A toothed cam, 20 mm wide, swings on this pin between the two side walls of an outdoor plate clamp. From the cam's middle, each wall runs from 18 to 34 mm and has an 18 mm bore; the cam's bore is 18 mm as well. The cam loads the pin with up to 29 kN across its axis and almost nothing along it, and the pin must come out with hand tools when the cam is worn, while the clamp, projections included, has to fit a 100 mm gap along the pin's axis. Yearly need: 4,000.

Bending decides the steel. Half the load, 14.4 kN, acts on an arm of about 17 mm if the walls react 4 mm inside their faces. That is 245 N m, or 430 MPa in an 18 mm pin, so I take 42CrMo4, hardened and ground to 17.94 mm.

There is hardly any end load, so a low head is enough: 21 mm across and 3 mm high. At the other end a 4 mm split pin passes through a cross hole whose edge is 0.5 mm outside the wall. The pin ends 7 mm beyond the hole's centre. Over everything it is 80.5 mm long, which passes the 100 mm gap, and pliers and a drift remove it.

It is turned from bar and cross drilled before hardening. A 60° centre in the plain end supports it for grinding, and a 0.6 mm chamfer leads it into the bores.

The model, in CadQuery:

```python
"""Cam pin."""

import math
import cadquery as cq

GAP, WEB, BAND = 36, 7, 9  # between the halves, their wall, the raised band on it
PIN_D = 18
PIN_PLAY = 0.06
PIN_LEAD = 0.6
FACE = GAP / 2 + WEB + BAND
HEAD_D, HEAD_T, SPLIT_D, SPLIT_END, CENTRE_DEPTH = 21, 3, 4, 7, 2.5
SPLIT_Z = -FACE - SPLIT_D / 2 - 0.5

head = cq.Workplane("XY", origin=(0, 0, FACE)).circle(HEAD_D / 2).extrude(HEAD_T)
shank = (
    cq.Workplane("XY", origin=(0, 0, SPLIT_Z - SPLIT_END))
    .circle((PIN_D - PIN_PLAY) / 2)
    .extrude(FACE - SPLIT_Z + SPLIT_END)
)
pin = head.union(shank).edges(">Z or <Z").chamfer(PIN_LEAD)

# centre for turning and grinding
centre = (
    cq.Workplane("XZ", origin=(0, 0, SPLIT_Z - SPLIT_END))
    .polyline([(0, 0), (CENTRE_DEPTH * math.tan(math.radians(30)), 0), (0, CENTRE_DEPTH)])
    .close()
    .revolve(360, (0, 0), (0, 1))
)

# for an ISO 1234 split pin
split_hole = (
    cq.Workplane("XZ", origin=(0, 0, SPLIT_Z))
    .circle(SPLIT_D / 2)
    .extrude(PIN_D, both=True)
)

result = pin.cut(centre).cut(split_hole)
```
